A toothed wheel that measures log length is pressed on the stem by a swinging arm, and this piece is the arm's body between pivot and wheel bearing. Distances are from the pivot axis and the middle of its tube, which is 40 mm in diameter and 190 mm long. The bearing housing lies parallel, 150 mm below. It has a 100 mm collar from 6 to 41 mm right of the middle, then a 76 mm body out to 90 mm. The wheel, 126 mm in diameter, turns from 2 to 10 mm left of the middle. At worst the stem pushes the wheel with 4.3 kN at right angles to the arm, while a cylinder pushes the other way with 3.1 kN, 66 mm right and 206 mm below the pivot. It works in bark and mud. 70 a year.

The wheel sits to one side of its bearing, so the arm is twisted more than it is bent. One flat piece of S355, 20 mm thick, is enough, cut by laser and welded to tube and housing.

Its upper part is a band 40 mm high and 161 mm long under the tube, which spreads the load along the weld. The band stops 27 mm above the wheel's teeth. On the right a neck 42 mm wide runs down to the housing's 76 mm body and stays 5 mm clear of the collar.

The wheel's force acts 73 mm from the middle of the neck: 4.3 kN × 73 mm = 314 N m. In a section of 42 × 20 mm that gives about 75 MPa of shear, which S355 carries easily. The inner corner between band and neck has an 18 mm radius.

The part in OpenSCAD (millimetres):

```openscad
/*
Wheel arm plate, drawn lying flat: x points right, and y up the arm.

The pivot axis runs along x at y = 0, z = 10, halfway through the thickness; the middle of its tube is at x = 0.
*/

$fn = 96;

SHELF_T = 20;
CORNER_R = 6;
INNER_R = 18;

// Points on an arc around centre, from angle a to angle b.
function arc(centre, r, a, b) =
    let (n = ceil($fn * abs(b - a) / 360))
    [for (i = [0:n]) let (t = a + (b - a) * i / n) centre + r * [cos(t), sin(t)]];

WHEEL_PLATE = concat(
    [[-73, -20]],
    arc([-73 + CORNER_R, -60 + CORNER_R], CORNER_R, 180, 270),
    arc([46 - INNER_R, -60 - INNER_R], INNER_R, 90, 0),
    [[46, -112], [88, -112], [88, -20]]
);

linear_extrude(SHELF_T)
    polygon(WHEEL_PLATE);
```
